- Closes the underside of a pushed site machine's chassis against splashed mortar and water. It carries no load but its own weight and what drips onto it.
- Datum: middle of the front cross tube's underside; x to the rear, y sideways.
- It lies under three 40 mm cross tubes centred at x = 0, 274 and 424. Each has M5 threads at y = ±150, which may be a little out after welding.
- Side rails run along both sides, with inner faces at y = ±235. The chassis ends at x = 444.
- A castor is screwed up into each side rail at x = 392, y = ±255. Its 25 mm boss stands 2 mm below the rail, and the castor's 36 mm hexagon bears on that boss.
- Wheel forks take up the space outside y = ±199 as far forward as the front, and back to x = 87.
- A sensor lead passes down through an M16 gland at x = 50, y = 180.
- Water that gets in must get out again.
- Depots take it off for repairs. 200 a year.

The pan only keeps dirt out, so 1 mm galvanised sheet is enough. It is laser-cut flat, with no bends or welds to break the zinc.

The outline follows the chassis. Between the forks it is 396 mm wide, 1 mm clear of each. Behind them, from x = 88, it widens to 480 mm and laps 5 mm under each side rail. It starts at the front tube's front face and ends flush with the chassis at x = 444.

Its edges clear the castors' bosses by 2.5 mm, but the castors' hexagons reach at least 3 mm under them, so the pan can't drop past fitted castors. To take it off, a depot sets the rear of the chassis on stands, unscrews both castors, and disconnects the sensor lead and draws it out of its gland.

Six 7 mm holes take the M5 screws. They leave 1 mm all round for threads that moved in welding. Two 8 mm drains lie on the centre line, one in the front bay and one in the rear, since the middle tube crosses between them. The gland gets a 16.3 mm hole.

The part in build123d (millimetres):

```python
"""Floor pan. It closes the chassis from fork to fork, and behind the forks from side rail to side rail. Its origin is on its lower face, 1 mm below the front tube's underside."""

from build123d import *

SIDES = (-1, 1)
TRACK_Y = 237
FORK_GAP = 64
FORK_T = 6
FORK_TAIL = 307
TUBE = 40
BASE_X1 = 664
CROSS_TUBES_X = (220, 494, BASE_X1 - TUBE / 2)
PAN_T, PAN_Y, PAN_SCREW_Y, PAN_GLAND = 1, 240, 150, (270, 180)
GLAND_HOLE = 16.3


def outline(*corners, r=2):
    """A closed outline with round corners; a third number is that corner's own radius."""
    face = Face(Wire.make_polygon([corner[:2] for corner in corners]))
    for u, v, *own in corners:
        if radius := own[0] if own else r:
            face = face.fillet_2d(radius, [face.vertices().sort_by_distance((u, v, 0))[0]])
    add(face)


def mirrored(*corners):
    """Corners on the +v side, then their mirror images back along the -v side."""
    return [*corners, *[(u, -v, *own) for u, v, *own in reversed(corners)]]


tail, between = FORK_TAIL + 1 - CROSS_TUBES_X[0], TRACK_Y - FORK_GAP / 2 - FORK_T - 1
with BuildPart() as pan:
    with BuildSketch():
        outline(*mirrored((-TUBE / 2, between), (tail, between, 1), (tail, PAN_Y), (BASE_X1 - CROSS_TUBES_X[0], PAN_Y)), r=5)
        with Locations(*[(x - CROSS_TUBES_X[0], s * PAN_SCREW_Y) for x in CROSS_TUBES_X for s in SIDES]):
            Circle(3.5, mode=Mode.SUBTRACT)
        with Locations(*[(x, 0) for x in (60, 350)]):
            Circle(4, mode=Mode.SUBTRACT)  # drains
        with Locations((PAN_GLAND[0] - CROSS_TUBES_X[0], PAN_GLAND[1])):
            Circle(GLAND_HOLE / 2, mode=Mode.SUBTRACT)
    extrude(amount=PAN_T)

result = pan.part
```
